Between a fitter's place on an underwater excavator and its moving boom, a screen is needed. It stands between two upright guard tubes, 50 mm in diameter and 1,010 mm between axes, which are straight up to 1,393 mm above their feet. On the boom's side, the end of a pin lies 20 mm from the tubes' middle plane, 420 ahead of the rear tube and 293 up. The fitter may lean on the screen with 1 kN. It is dipped in sea water with the machine, and two are built a year.

A mesh would let fingers through to the pin 20 mm away, so the screen is solid: 4 mm S235 sheet, laser-cut and welded in the tubes' middle plane. That leaves 18 mm to the pin.

Leaning must not close that gap. Taken as a metre-wide strip over the 960 mm span, 1 kN bends it by 4 mm if the tubes hold its edges fast, and by 17 mm if they let them turn. A 3 mm sheet could touch in the second case.

It fills the whole width between the tubes and runs from 40 mm above the feet up to the underside of the tube that joins the two at the top, 1,518 mm above the feet. The space below lets water off the floor, and the upper corners are rounded to 125 mm to suit the bends. It weighs about 44 kg.

The moving boom's side passes 85 mm from the sheet. A sheet that ended under the bends, at 1,330 mm, with its upper front corner cut away by 420 × 430 for a view of the boom, would be 8 kg lighter. But the fitter could reach the boom through the cut corner and through the 188 mm left under the top tube, so the full sheet covers the boom there.

An arm can still go over the top tube, whose upper side is 1,568 mm above the feet, and round the front tube, or round the rear one, towards which the boom leans back when it is raised. No screen between the tubes can stop that. The lead engineer must choose: a higher and longer guard, or the boom shut down whenever a fitter is at this place.

The part in build123d (millimetres):

```python
"""Guard shield, drawn lying flat: x runs forward from the front side of the rear tube, 25 mm ahead of its axis, and y up from the top of the feet.
The tubes' middle plane is at z = 2, and the boom is on the +z side."""

from build123d import *

PANEL_T = 4
GUARD_D = 50
GUARD_R = 150  # of the bends, to the tube's axis
GUARD_H = 1543  # from the feet to the top tube's axis
GUARD_Y = (-70, 940)
UP = (0, 0, 1)


def outline(corners):
    """A polygon of corners (x, y) or (x, y, radius)."""
    area = sum(a[0] * b[1] - b[0] * a[1] for a, b in zip(corners, corners[1:] + corners[:1]))
    with BuildSketch() as sketch:
        Polygon(*[c[:2] for c in (corners if area > 0 else corners[::-1])], align=None)
        for x, y, radius in (c for c in corners if len(c) == 3):
            fillet(sketch.vertices().sort_by_distance((x, y, 0))[0], radius)
    return sketch.sketch


def holes(d, spots):
    """Through holes along Z."""
    with Locations(*[s[:2] for s in spots]):
        Cylinder(d / 2, 4000, mode=Mode.SUBTRACT)


def plate(sketch, t, *drilled):
    """A flat piece, with through holes as (diameter, places)."""
    with BuildPart() as piece:
        extrude(sketch, t, dir=UP)
        for d, spots in drilled:
            holes(d, spots)
    return piece.part


span = GUARD_Y[1] - GUARD_Y[0] - GUARD_D

top, bend = GUARD_H - GUARD_D / 2, GUARD_R - GUARD_D / 2  # the top tube's underside, and the inside of the bends

result = plate(outline([(0, 40), (span, 40), (span, top, bend), (0, top, bend)]), PANEL_T)
```
